The upper run of a rubber track sags between its end wheels and would rub on a stiffening plate beside the frame. This part holds it up.

Positions: y forward from the middle of the frame's cross web, z above ground.
- Web: 15 mm thick, top edge at z 188.
- Track's inner face, when taut: z 262.
- Stiffening plate: top at z 250, from y 27 to 138.
- Two rows of guide horns hang 20 mm below the track, 26 mm apart. The part runs between them.
- Along that line the track has windows 38 mm long at 60 mm pitch.
- The upper run weighs 64 N; allow three times that for bumps.
- Grit and water. We need 100 a year.

Standing on edge, a flat plate is stiff where the load comes and slim enough for the horns. I cut it from 8 mm S235, which leaves 9 mm to the horns on each side.

The top lies at z 261, 1 mm under the taut track, so it touches only when the run sags. That leaves 11 mm above the stiffening plate. The flat is about 115 mm long, well over one 60 mm pitch, so a window can never drop onto it. Both ends slope down by 10 mm to lead the track on. The longer arm points forward, alongside the stiffening plate.

A 15.3 mm slot, 14 mm deep, straddles the web and locates the part for welding.

With 192 N at the flat's front end, the 15 mm deep arm sees about 29 MPa. Wear decides its life: mild steel is soft, so the top edge needs checking in service.

CAD program (CadQuery, mm):

```python
"""Track skid."""

import cadquery as cq

AXLE_Z = 150
RUN_R = 112
WEB_T = 15
WEB_H = 76
SKID_T, SKID_TOP = 8, AXLE_Z + RUN_R - 1  # carries the upper run clear of the stiffening plate
SKID_EDGE = [(20, -87), (20, -32), (45, -15), (115, -18), (115, -10), (90, 0), (-25, 0), (-50, -10), (-50, -18), (-20, -28), (-20, -87)]  # from the web's middle and the skid's top


web = cq.Workplane("XY").box(SKID_T, WEB_T + 0.3, WEB_H).translate((0, 0, AXLE_Z - SKID_TOP))

skid = (
    cq.Workplane("YZ")
    .polyline(SKID_EDGE)
    .close()
    .extrude(SKID_T / 2, both=True)
    .edges("|X")
    .fillet(3)
    .cut(web)  # straddles the web
)

result = skid
```
